A robot vacuum follows walls with an infrared sensor that looks out through its bumper. The bumper's wall is 2 mm thick, with an outer radius of 176 mm about the robot's centre at its lower edge, 19 mm above the floor, and leans inward by 0.6 degrees from there up. The window in it is an upright oblong, 12 x 35 mm, centred 51 mm above the floor and 76 degrees from straight ahead, to the right as seen from the front. It is cut straight across the robot, not toward its centre, and its sides open outward from that size by 3 degrees. Behind the wall at least 7 mm are free before the sensor, whose two eyes sit 9 mm above and below the window's middle. Close this window: infrared must pass, the sensor should not show, and furniture must not push the piece in. 60,000 a year.

I mould it in black polycarbonate of a grade that passes infrared. It hides the sensor and takes knocks better than acrylic.

The piece goes in from inside. A flange of 17 x 40 mm, 1.2 mm thick, overlaps the window by about 2.5 mm all round and gives the glue its area. A plug of 11.8 x 34.8 mm stands 0.8 mm into the window and centres the lens with at least 0.1 mm of play a side.

The face therefore lies 1.2 mm behind the bumper's skin, where a flat wall or a table leg can't scrape it. All faces follow the bumper's curve, so the glue line stays even and the thickness in front of the eyes is 2 mm throughout. The gate sits on the flange's edge, out of sight and out of the beam.

The part in FreeCAD (millimetres):

```python
"""Right lens."""

import FreeCAD as App
import Part
from FreeCAD import Vector
from math import cos, radians, sin, tan

RADIUS, WALL = 175, 2
TOP = 84
BUMPER_R = 176
BUMPER_LOW = 19
SIDE_WINDOW, SIDE_WINDOW_Z, SIDE_WINDOW_ANGLE = (12, 35), 51, 76


def on_rim(r, angle):
    """A place r from the robot's centre, angle degrees from straight ahead (-y) toward +x, the right as seen from the front."""
    return r * sin(radians(angle)), -r * cos(radians(angle))


SIDE_WINDOW_Y = on_rim(RADIUS, SIDE_WINDOW_ANGLE)[1]


def bumper_wall(inset):
    """The cone that lies inset inside the bumper's outer face."""
    r, height = BUMPER_R - inset, TOP - BUMPER_LOW
    return Part.makeCone(r, r - height * tan(radians(0.6)), height, Vector(0, 0, BUMPER_LOW))


def side_window(grow, start=160, end=180):
    width, height = SIDE_WINDOW
    r = width / 2 + grow
    y = SIDE_WINDOW_Y
    low = SIDE_WINDOW_Z - (height - width) / 2
    high = SIDE_WINDOW_Z + (height - width) / 2
    a, b = Vector(start, y + r, low), Vector(start, y + r, high)
    c, d = Vector(start, y - r, high), Vector(start, y - r, low)
    wire = Part.Wire([
        Part.LineSegment(a, b).toShape(),
        Part.Arc(b, Vector(start, y, high + r), c).toShape(),
        Part.LineSegment(c, d).toShape(),
        Part.Arc(d, Vector(start, y, low - r), a).toShape(),
    ])
    return Part.Face(wire).extrude(Vector(end - start, 0, 0))


def make_right_lens():
    flange = side_window(2.5).common(bumper_wall(WALL))
    pane = side_window(-0.1).common(bumper_wall(1.2))
    lens = flange.fuse(pane).removeSplitter()
    return lens.cut(bumper_wall(WALL + 1.2)).removeSplitter()


result = make_right_lens()
Part.show(result)
```
